At the lower end of the robot's arm the tool turns 90°, from facing down to facing sideways. Your part is what turns. 300 a year.

The datum is the pivot, tool facing down, x to the tool's side.

- Two plates, 44 mm apart, hold bearings flush with their inner faces, for a 12 mm pivot pin. The inner rings measure 15.8 mm outside.
- A cylinder's rod eye, 14 mm wide and 22 mm across, takes a 10 mm pin at (20, 20). The rod comes from above in both end positions, and pushes with 394 N.
- The tool plate lies 32 mm below the pivot, 60 mm square and centred at x 40. Two M5 hold it, at x 27 and 53, and reach 8 mm in.
- Shock absorbers end the swing from above: at (48, -18) with the tool down, and at (-26, 16) once it is turned.

Tool and load weigh 3 kg. Both pins must stay tight, and the surface must wipe clean.

Everything hangs on the distance between the two pins, so both holes are reamed in one set-up, 0.02 mm under size to hold the pins. I mill the part from one block of 6061-T6, polish it and plate it bright. In the bath, plugs keep both pin holes, the threads and the collars' ends bare: a coat of 0.02 mm would take another 0.04 mm off each hole and add as much to the 44 mm between the bearings.

The body is 42 mm wide. A collar of 15.5 mm on each side makes up the 44 mm and touches only the bearings' inner rings.

A slot 14.4 mm wide takes the rod's eye and leaves two cheeks of 13.8 mm for its pin. The slot runs out toward -x, because after a quarter turn the rod comes from that side of the block. Its floor is only 2 mm above the pivot hole, but the pin fills that hole.

The sole is 86 mm long, with a tail 14 mm thick that holds the tool plate's blind threads. The absorbers need no extra parts. One meets the tail's top. The other meets the flat end at x -16, which lies on top after the turn.

The model, in FreeCAD:

```python
"""Flip block."""

import FreeCAD as App
import Part
from FreeCAD import Vector

WAYS = {"-Y": Vector(0, -1, 0), "+Y": Vector(0, 1, 0), "-Z": Vector(0, 0, -1)}
PITCH = {3: 0.5, 4: 0.7, 5: 0.8, 6: 1, 8: 1.25, 10: 1.5, 12: 1.75}
LEAD_IN = 0.5
PRESS = 0.02  # off the holes of pins; the pins are m6, and so are tight in the inner rings too

WRIST_GAP = 22
PIVOT_D = 12
CRANK = 20  # along and above the pivot: a crank of 28 mm
PIN_D = 10
EYE_W = 14
FLIP_HALF, FLIP_R, FLIP_SOLE, FLIP_TAIL = 21, 16, -32, (70, -18)
TOOL_X = 40
TOOL_T = 8
TOOL_Z = FLIP_SOLE - TOOL_T
TOOL_PLATE_SCREW_D, TOOL_PLATE_SCREW_LENGTH = 5, 16  # ISO10642 M5x16
TOOL_PLATE_SCREW_SEATS = [Vector(TOOL_X + side * 13, 0, TOOL_Z) for side in (-1, 1)]


def outline(corners, y):
    """A face at y through corners (x, z), or (x, z, radius) where a square one is rounded."""
    points = [Vector(c[0], y, c[1]) for c in corners]
    bends = []  # start, middle and end of each corner's arc, or just the corner
    for i, (corner, p) in enumerate(zip(corners, points)):
        if len(corner) == 2:
            bends.append([p])
            continue
        radius = corner[2]
        back = (points[i - 1] - p).normalize()
        ahead = (points[(i + 1) % len(points)] - p).normalize()
        inward = back + ahead
        middle = p + inward * (radius - radius / inward.Length)
        bends.append([p + back * radius, middle, p + ahead * radius])
    edges = []
    for i, bend in enumerate(bends):
        edges.append(Part.LineSegment(bends[i - 1][-1], bend[0]).toShape())
        if len(bend) == 3:
            edges.append(Part.Arc(*bend).toShape())
    return Part.Face(Part.Wire(edges))


def block(xs, ys, zs):
    return Part.makeBox(xs[1] - xs[0], ys[1] - ys[0], zs[1] - zs[0], Vector(xs[0], ys[0], zs[0]))


def bore(shape, points, way, d, depth, lead_in=0):
    """Holes that are open toward way."""
    inward = WAYS[way] * -1
    for p in points:
        shape = shape.cut(Part.makeCylinder(d / 2, depth, p, inward))
        if lead_in:
            shape = shape.cut(Part.makeCone(d / 2 + lead_in, d / 2, lead_in, p, inward))
    return shape


def tapped(shape, points, way, d, depth):
    """Blind threads; the tap drill runs on past them."""
    shape = bore(shape, points, way, d, depth)
    return bore(shape, points, way, round(d - PITCH[d] + 0.001, 1), depth + 2 * PITCH[d])


lug = CRANK + 11
corners = [(-FLIP_R, FLIP_SOLE), (FLIP_TAIL[0], FLIP_SOLE), FLIP_TAIL, (lug, FLIP_TAIL[1], 7), (lug, lug, 10.5), (CRANK - 11, lug, 7), (CRANK - 11, FLIP_R, 7), (-FLIP_R, FLIP_R, FLIP_R)]
part = outline(corners, -FLIP_HALF).extrude(Vector(0, 2 * FLIP_HALF, 0))
for way in ("-Y", "+Y"):  # collars that bear on the inner rings
    part = part.fuse(Part.makeCylinder(15.5 / 2, WRIST_GAP - FLIP_HALF, WAYS[way] * FLIP_HALF, WAYS[way]))
part = part.removeSplitter()

slot = EYE_W / 2 + 0.2
part = part.cut(block((-FLIP_R, lug), (-slot, slot), (CRANK - 12, lug)))
part = bore(part, [Vector(0, WRIST_GAP, 0)], "+Y", PIVOT_D - PRESS, 2 * WRIST_GAP, LEAD_IN)
part = bore(part, [Vector(CRANK, FLIP_HALF, CRANK)], "+Y", PIN_D - PRESS, 2 * FLIP_HALF, LEAD_IN)
part = tapped(part, TOOL_PLATE_SCREW_SEATS, "-Z", TOOL_PLATE_SCREW_D, TOOL_PLATE_SCREW_LENGTH + 2 * PITCH[TOOL_PLATE_SCREW_D])

result = part.removeSplitter()
Part.show(result)
```
